One half of a hand-squeezed spring clamp, this lever presses a glass funnel down on its seat with 49 N. From the axis of a 10 mm hinge pin, the funnel's axis is 55 mm ahead, with a 60 mm neck above a 74 mm flange whose top is 13.6 mm up; a spring foot pushes up on the lever 17.6 mm behind the pin, at a height of 14.1 mm, with up to 216 N; the opposing lever, 44 mm wide at the pin and 82 mm at its fork, nests inside, swings 14° and then stops against this one about 23 mm behind the pin, while its handle ends 97 mm behind and 123 mm below. A gloved hand squeezes with up to 60 N about 105 mm from the pin, solvent may drip on the lever, and 6,000 are made a year.

Aluminium 5052 forms well, and anodising protects it from drips. The skirts curve round the fork in plan, so the lever is pressed from 2.5 mm sheet rather than folded.

The ears stand 45 mm apart inside, over the 44 mm lever. The fork's gap is 63 mm, 1.5 mm clear of the neck on each side. Each prong is crowned to a 200 mm radius and touches the flange on its centre line. Skirts 15 mm deep stiffen the prongs.

The handle is 124 mm long and 26 mm wide, and falls at 31° towards the other handle. Notches behind the ears keep the flanges from puckering where the sheet bends. They leave a web 33 mm wide, which at 60 N sees about 60 × 80 / (33 × 2.5² / 6) = 140 MPa, against a yield near 190 MPa. A rib across the knee adds depth there, and the notch corners are rounded to 4 mm.

The model, in FreeCAD:

```python
"""Upper lever."""

import FreeCAD as App
import Part
from FreeCAD import Vector
from math import atan2, cos, radians, sin, tan

FLANGE_T = 13.5
FACE_GAP = 0.13  # between funnel and seat, where the clamp squeezes a filter membrane; the pin's axis is level with its middle
NECK_R = 30
SHEET, FOLD_R, KNEE_R = 2.5, 3, 18
REACH, FORK_TIP = 55, 74
CROWN_H, CROWN_L, CROWN_R = 0.6, 29, 200  # each prong is crowned, and lies across the flange at its centre line
GRIP = FLANGE_T + FACE_GAP / 2 + CROWN_H - CROWN_R * (CROWN_H / CROWN_L) ** 2 / 2
TOP = GRIP + SHEET
BODY_W = 25
JAW_R = 44
HANDLE_L, HANDLE_W, HANDLE_DEPTH, HANDLE_END_DEPTH = 124, 13, 9, 6.5
EAR = 11.5
NOTCH_L, NOTCH_W, NOTCH_R = 13, 16.5, 4  # behind the ears the flanges are notched, so that they don't stretch or pucker round the knee
RIB_R, RIB_BLEND = 8, 2  # a rib across the inside of the knee carries the handle past the notches
FLARE, KNEE, DROOP, NECK = 31, -39.5, 31, (-34, -58)
SKIRT, SLOT, NOTCH, LIP, RIB = 15, NECK_R + 1.5, -32, 8, 22
PIN_HOLE = 10.3


def outline(points, round_back=False):
    """A flat face through (x, y) corners; (x, y, r) rounds that corner.

    The first corner is sharp. The side that closes the outline is straight, or a half circle towards -x.
    """
    corners = [Vector(p[0], p[1], 0) for p in points]
    edges = []
    start = corners[0]
    for i in range(1, len(points)):
        corner = corners[i]
        if len(points[i]) == 3:
            r = points[i][2]
            back = (corners[i - 1] - corner).normalize()
            ahead = (corners[(i + 1) % len(corners)] - corner).normalize()
            inward = (back + ahead).normalize()
            half = back.getAngle(ahead) / 2
            first = corner + back * (r / tan(half))
            last = corner + ahead * (r / tan(half))
            middle = corner + inward * (r / sin(half) - r)
            edges.append(Part.LineSegment(start, first).toShape())
            edges.append(Part.Arc(first, middle, last).toShape())
            start = last
        else:
            edges.append(Part.LineSegment(start, corner).toShape())
            start = corner
    if round_back:
        edges.append(Part.Arc(start, Vector(start.x - abs(start.y), 0, 0), corners[0]).toShape())
    else:
        edges.append(Part.LineSegment(start, corners[0]).toShape())
    return Part.Face(Part.Wire(edges))


def side_profile(points):
    """The solid that an outline of (x, z) corners sweeps across the whole lever."""
    face = outline(points).rotated(Vector(0, 0, 0), Vector(1, 0, 0), 90)
    return face.translated(Vector(0, -JAW_R - 5, 0)).extrude(Vector(0, 2 * (JAW_R + 5), 0))


def on_handle(along, deep=0):
    """The (x, z) that lies along the lever's handle from the knee, and deep in from its outer face."""
    a = radians(DROOP)
    return (KNEE - along * cos(a) + deep * sin(a), TOP - along * sin(a) - deep * cos(a))


def at_knee(deep):
    """The (x, z) of the knee's corner, deep in from the outer face."""
    return on_handle(deep * tan(radians(DROOP / 2)), deep)


def both_sides(half):
    """An outline's corners on +y, followed by their mirror images."""
    return half + [(p[0], -p[1], *p[2:]) for p in reversed(half)]


def lever_form(deep):
    """The solid that the lever's sheet wraps: its outer face at deep = 0, its inner face at deep = SHEET."""
    flare = radians(FLARE)
    jaw, body, handle = JAW_R - deep, BODY_W - deep, HANDLE_W - deep
    shoulder = REACH - jaw * tan(flare / 2)
    kink = shoulder - (jaw - body) / tan(flare)
    neck_shift = deep * tan(atan2(BODY_W - HANDLE_W, NECK[0] - NECK[1]) / 2)
    tip_x = on_handle(HANDLE_L)[0] + HANDLE_W
    front, (back, low) = REACH + CROWN_L, on_handle(HANDLE_L + 25, deep)
    web, far = TOP - deep, low - 10

    # plan: handle with its spoon tip, neck, body and jaw
    plan = outline(both_sides([(tip_x, handle), (NECK[1] + neck_shift, handle, 12 + deep),
                               (NECK[0] + neck_shift, body, 9 - deep), (kink, body, 12 + deep),
                               (shoulder, jaw, jaw), (front + 5, jaw)]), round_back=True)
    form = plan.translated(Vector(0, 0, -200)).extrude(Vector(0, 0, 300))

    # side: crown, web, knee and handle
    form = form.common(side_profile([(front, web), (REACH, web - CROWN_H, CROWN_R), (REACH - CROWN_L, web, CROWN_R),
                                     (*at_knee(deep), KNEE_R + SHEET - deep), (back, low), (back, far), (front, far)]))
    crown = [e for e in form.Edges if e.BoundBox.ZMin > far + 1 and e.BoundBox.XLength > 0.1]
    form = form.makeFillet(FOLD_R + SHEET - deep, crown)

    # rib
    rib_x, rib_z = on_handle(RIB)
    tilt = radians(DROOP / 2)
    along, up = Vector(cos(tilt), 0, sin(tilt)), Vector(-sin(tilt), 0, cos(tilt))
    middle = Vector((rib_x + KNEE + RIB) / 2, 0, (rib_z + TOP) / 2) + up * RIB_R
    form = form.cut(Part.makeCylinder(RIB_R + deep, 3 * RIB, middle - along * (1.5 * RIB), along))
    rib = [f for f in form.Faces if type(f.Surface) is Part.Cylinder and abs(f.Surface.Axis.dot(along)) > 0.999]
    return form.makeFillet(RIB_BLEND + SHEET - deep, [e for f in rib for e in f.Edges])


hem, ear = TOP - SKIRT, -EAR
part = lever_form(0).cut(lever_form(SHEET))

# trimmed edge of skirt, ear, knee and handle
part = part.common(side_profile([
    (FORK_TIP, TOP + 5), (FORK_TIP, hem, 3), (22, hem, 4), (9, ear, 13), (-4, ear, 12), (-30, 3, 3),
    (NOTCH, TOP - LIP, 4), (*at_knee(LIP), 6), (*on_handle(7, LIP), 7),
    (*on_handle(17, HANDLE_DEPTH), 12), (*on_handle(HANDLE_L - 14, HANDLE_END_DEPTH), 20),
    on_handle(HANDLE_L + 5, 3), on_handle(HANDLE_L + 5, -10), at_knee(-10)]))

# the upper lever's notches go right into its web
for y in (-NOTCH_W - NOTCH_L, NOTCH_W):
    notch = Part.makeBox(NOTCH_L, NOTCH_L, 2 * GRIP, Vector(NOTCH - NOTCH_L, y, 0))
    notch = notch.makeFillet(NOTCH_R, [e for e in notch.Edges if e.BoundBox.ZLength > 1])
    part = part.cut(notch)

# fork, with a lead-in at its mouth
fork = outline(both_sides([(REACH, SLOT), (FORK_TIP - 6, SLOT, 8), (FORK_TIP + 2, SLOT + 4)]), round_back=True)
part = part.cut(fork.extrude(Vector(0, 0, 2 * GRIP)))

part = part.cut(Part.makeCylinder(PIN_HOLE / 2, 2 * JAW_R, Vector(0, -JAW_R, 0), Vector(0, 1, 0)))

result = part
Part.show(result)
```
